A film roll is held from above by a cone on a ball bearing, and this part carries the bearing and lets the user raise the cone.

The bearing is 10 x 26 x 8 mm. Take its upper face, with a roll fitted, as z = 0. A guide boss with a 12.1 mm bore spans z = 26 to 55. In its side an M5 knob screw clamps the rod. From the fitted position the cone must go up 23 mm to free the roll, and down 40 mm for shorter or wider cores.

The user pulls on a ball knob, 20 mm across, with an M6 thread 11 mm deep. There must be room for fingers under it even in the lowest position. Jolts push the bearing sideways with 50 N. Hands are often dirty, the shed is dry, and we build 150 a year.

The rod slides and is clamped at any height, so a plain round bar suits it. Drawn 12 mm bar of free-cutting steel already fits the 12.1 mm bore, and only its ends are turned.

Below, a 10 mm journal carries the bearing against the 12 mm shoulder. A groove for a standard circlip holds it with 0.15 mm of play. Above, an M6 end 10 mm long takes the ball knob, with a relief at its root so that the knob seats on the end face.

The length follows from the travel. The boss ends at 55 and the rod drops 40, so 95 mm would leave it flush. I make it 150 mm, which leaves 55 mm for the fingers.

In the lowest position the bearing hangs about 70 mm below the boss. With 50 N that is 3.5 N m, or 21 MPa in a 12 mm bar. Zinc plating protects it from dirty hands.

CAD program (FreeCAD, mm):

```python
"""Clamp rod. z = 0 is the shoulder that bears on the upper holder's bearing."""

import FreeCAD as App
import Part
from FreeCAD import Vector

CIRCLIPS = {10: (9.6, 1.8, 3.3), 14: (13.4, 2.1, 3.5), 15: (14.3, 2.2, 3.6)}  # DIN 471: groove, width, lug
GROOVE_W = 1.1
SMALL_BEARING = (10, 26, 8)
JOURNAL = 11.5
ROD_D, ROD_L, ROD_THREAD, ROD_RELIEF = 12, 150, 10, (4.6, 2)


def spin(*profile):
    """The body of revolution about z of a profile of (radius, z)."""
    points = [Vector(x, 0, z) for x, z in profile]
    face = Part.Face(Part.makePolygon(points + points[:1]))
    return face.revolve(Vector(0, 0, 0), Vector(0, 0, 1), 360)


def groove(d, z):
    """A DIN 471 groove for the circlip that stands on z."""
    base = Vector(0, 0, z - (GROOVE_W - 1) / 2)
    return Part.makeCylinder(d, GROOVE_W, base).cut(Part.makeCylinder(CIRCLIPS[d][0] / 2, GROOVE_W, base))


r, top, neck, run_out = SMALL_BEARING[0] / 2, ROD_L + ROD_THREAD, ROD_RELIEF[0] / 2, ROD_L + ROD_RELIEF[1]
rod = spin((0, -JOURNAL), (r - 0.6, -JOURNAL), (r, 0.6 - JOURNAL), (r, 0), (ROD_D / 2, 0), (ROD_D / 2, ROD_L - 0.6), (ROD_D / 2 - 0.6, ROD_L), (neck, ROD_L), (neck, run_out), (3, run_out), (3, top - 0.7), (neck, top), (0, top))
rod = rod.cut(groove(SMALL_BEARING[0], -SMALL_BEARING[2] - 1.1))

result = rod
Part.show(result)
```
